A solenoid plunger must turn a pinion beside it. Datum: the pinion's axis; x points away from the plunger, y along its travel, z along the pinion, from the level of the plunger's axis.
- Pinion: 20 teeth, module 0.8, pressure angle 20°.
- Plunger: 17.8 across, axis at x = -38. It has a flat at x = -31, 9.1 wide, and an 8.0 cross hole.
- Travel 12.6 each way, plus up to 2.8 into the end buffers. These are 18 across, at x = -11.3, y = ±38.6, and must be met at ±12.6.
- A 4 mm pin at x = -18, standing along z, runs in a slot of the frame and stops the plunger turning.
- Free height: z = -6.4 to 8.4.
- The solenoids, one at each end of the plunger, begin at y = ±20 and reach out to x = -21.2.
- Pull 250 N, at most 425 N. End blow about 2 kN. The hand key can load the teeth with 525 N against a stop.
- 3,000 a year.

The plunger lies 30 from the pitch line, so the rack is a T: a toothed head, and a stem that reaches back to the plunger.

The head is 34 long. Its ends are then 12.6 from the buffers at mid-travel and strike them squarely, so no other stop is needed. Thirteen tooth gaps would cover the travel, but not the buffers' give: from about 0.5 beyond ±12.6 the pinion's next tooth would run into a square corner at the head's end, by up to 0.3, and jam. So the rack has fifteen gaps; the outer two only bevel these corners, by 0.35 at the tips. The rack is 10 thick.

The stem is 9 wide, flares into the head with a radius of 3.5, and sits on the plunger's flat. An 8.04 spigot, 14 long, is pressed into the 8.0 hole. Its root is the weakest section: 425 N at a lever of 23 gives about 190 MPa. How much of the end blow reaches it is to be tested.

Those loads call for 42CrMo4, milled, toothed and nitrided. The pin's 3.98 hole lies where the stem flares.

The model, in CadQuery:

```python
"""Rack. A T, whose spigot is pressed through the plunger. The origin lies on the pinion's axis"""

import math
import cadquery as cq

EDGE_BREAK = 0.3  # the spigot's end gets twice this
DOWEL_SEAT = 3.98
MODULE, TEETH, BACKLASH, PRESSURE = 0.8, 20, 0.08, 20
PINION_R = MODULE * TEETH / 2
COIL_X = -38
PLUNGER_FLAT = 7
RACK_STEM_W = 9
RACK_SPIGOT_D = 8.04
RACK_SPIGOT_L = 14
RACK_T, RACK_GAPS, RACK_L, RACK_BACK, STOP_PIN_X = 10, 15, 34, -17.5, -18  # the outer two gaps only bevel the head's corners, for the buffers' give
RACK_FOOT, RACK_TIPS, RACK_ROOT_R = COIL_X + PLUNGER_FLAT, MODULE - PINION_R, 3.5


def rack_blank(foot=RACK_FOOT):
    edge = [(RACK_TIPS, RACK_L / 2), (RACK_BACK, RACK_L / 2), (RACK_BACK, RACK_STEM_W / 2), (foot, RACK_STEM_W / 2)]
    roots = cq.selectors.BoxSelector(
        (RACK_BACK - 1, -RACK_STEM_W / 2 - 1, -1), (RACK_BACK + 1, RACK_STEM_W / 2 + 1, 1)
    )
    return (
        cq.Workplane("XY")
        .polyline(edge + [(x, -y) for x, y in edge[::-1]])
        .close()
        .extrude(RACK_T / 2, both=True)
        .edges("|Z")
        .edges(roots)
        .fillet(RACK_ROOT_R)
    )


pitch, lean, half = math.pi * MODULE, math.tan(math.radians(PRESSURE)), RACK_T / 2
roots, gap = -PINION_R - 1.25 * MODULE, pitch / 4 + BACKLASH / 4
mouth, floor = gap + MODULE * lean, gap - 1.25 * MODULE * lean

tooth_gap = (
    cq.Workplane("XY")
    .polyline([(RACK_TIPS, -mouth), (RACK_TIPS, mouth), (roots, floor), (roots, -floor)])
    .close()
    .extrude(half, both=True)
    .val()
)
tooth_gaps = cq.Workplane("XY").rarray(1, pitch, 1, RACK_GAPS).eachpoint(lambda loc: tooth_gap.moved(loc))
stop_pin_seat = cq.Workplane("XY").center(STOP_PIN_X, 0).circle(DOWEL_SEAT / 2).extrude(half, both=True)
spigot = cq.Workplane("YZ", origin=(RACK_FOOT, 0, 0)).circle(RACK_SPIGOT_D / 2).extrude(-RACK_SPIGOT_L)

result = (
    rack_blank()
    .cut(tooth_gaps)
    .cut(stop_pin_seat)
    .union(spigot)
    .faces("<X")
    .edges()
    .chamfer(2 * EDGE_BREAK)
)
```
